- Heavy middle of the weight that regulates a pressure cooker. The whole weight must be 104 g; the other pieces make up about 37 g.
- Datum: top of the lid's crown.
- Vent pipe: 8 mm across, mouth at height 44. A neck 7 mm across, from 22 to 26.1, leaves the clip free; its upper shoulder stops the lift. Its collar, 11 mm across, ends at 13.5. The weight slides on the pipe and lifts 2.5 mm.
- Seal pin: knurled shank, 4.1 mm over the knurl, 7 long, pressed in from below; head 6.5 mm across, its back at 47.25.
- Clip: an open ring of 0.7 mm spring wire, mean radius 4.2, at height 24.5. It must be able to spread.
- Cap: screws on with M6, seats at 57.5, thread 15.5 deep. Ribs inside leave 25 mm for the core.
- Up to 0.9 g/s of steam leaves at the mouth and must go down inside the cap.
- 200,000 a year.

About 67 g has to fit inside a 25 mm space, so the core is steel: stainless 303, turned from bar and drilled in a jig. Most of the mass sits in a flange 24 mm across and 16.5 mm high at the bottom, which keeps the weight steady on the pipe.

The 8.2 mm bore guides it with 0.2 mm of play. Above the bore a 4 mm hole takes the seal pin with 0.1 mm of press, drilled from the same side so that pin and pipe line up.

Steam leaves through a 4 mm cross hole level with the pipe's mouth, meets the cap, and goes down through six 3.5 mm holes in the flange. The clip's groove is 9.7 mm across. The wire's centre then lies behind the groove's lip, so a pull spreads the clip and doesn't drag it out. An M6 stub, 14 mm long with a relief at its root, carries the cap.

The part in CadQuery (millimetres):

```python
"""Weight core. z = 0 is its underside, 21 mm above the top of the lid's crown."""

from math import radians, tan
import cadquery as cq

pipe_h = 44
vent_bore = 4
core_z, core_d, core_flange_h = 21, 24, 16.5
core_holes, core_hole_d, core_hole_r = 6, 3.5, 9
core_bore, core_neck_d, core_neck_h, outlet_d = 8.2, 14, 36.5, 4
stub_d = 6
stub_h = 14
relief_d = 4.6
relief_h = 2
needle_d = 4
needle_head_d = 6.5
needle_head_h = 2
needle_shank = 7
clip_z = 3.5
groove_d = 9.7
groove_w = 0.9
needle_z = pipe_h + (needle_head_d - vent_bore) / 2 + needle_head_h
needle_hole = needle_z - core_z + needle_shank + 0.75


def turned(*points):
    """A solid about Z from an outline of (radius, height)."""
    return cq.Workplane("XZ").polyline(points).close().revolve(360, (0, 0, 0), (0, 1, 0))


def drilled(d, depth, point=118):
    """What a drill takes out, going up from z = 0."""
    return turned((0, -1), (d / 2, -1), (d / 2, depth), (0, depth + d / 2 / tan(radians(point / 2))))


r, neck, stub, top = core_d / 2, core_neck_d / 2, stub_d / 2, core_neck_h + stub_h
core = turned((0, 0), (r - 0.5, 0), (r, 0.5), (r, core_flange_h - 0.5), (r - 0.5, core_flange_h), (neck, core_flange_h),
              (neck, core_neck_h), (relief_d / 2, core_neck_h), (relief_d / 2, core_neck_h + relief_h), (stub, core_neck_h + relief_h),
              (stub, top - 0.7), (stub - 0.7, top), (0, top))
bore = cq.Workplane("XY").circle(core_bore / 2).extrude(needle_z - core_z)
groove = cq.Workplane("XY", origin=(0, 0, clip_z)).circle(groove_d / 2).extrude(groove_w / 2, both=True)
holes = (
    cq.Workplane("XY")
    .polarArray(core_hole_r, 0, 360, core_holes)
    .circle(core_hole_d / 2)
    .extrude(core_flange_h)
)
outlet = cq.Workplane("XZ", origin=(0, 0, pipe_h - core_z)).circle(outlet_d / 2).extrude(core_d / 2, both=True)

result = (
    core.cut(bore)
    .cut(drilled(needle_d, needle_hole, 140))
    .cut(groove)
    .cut(holes)
    .cut(outlet)
)
```
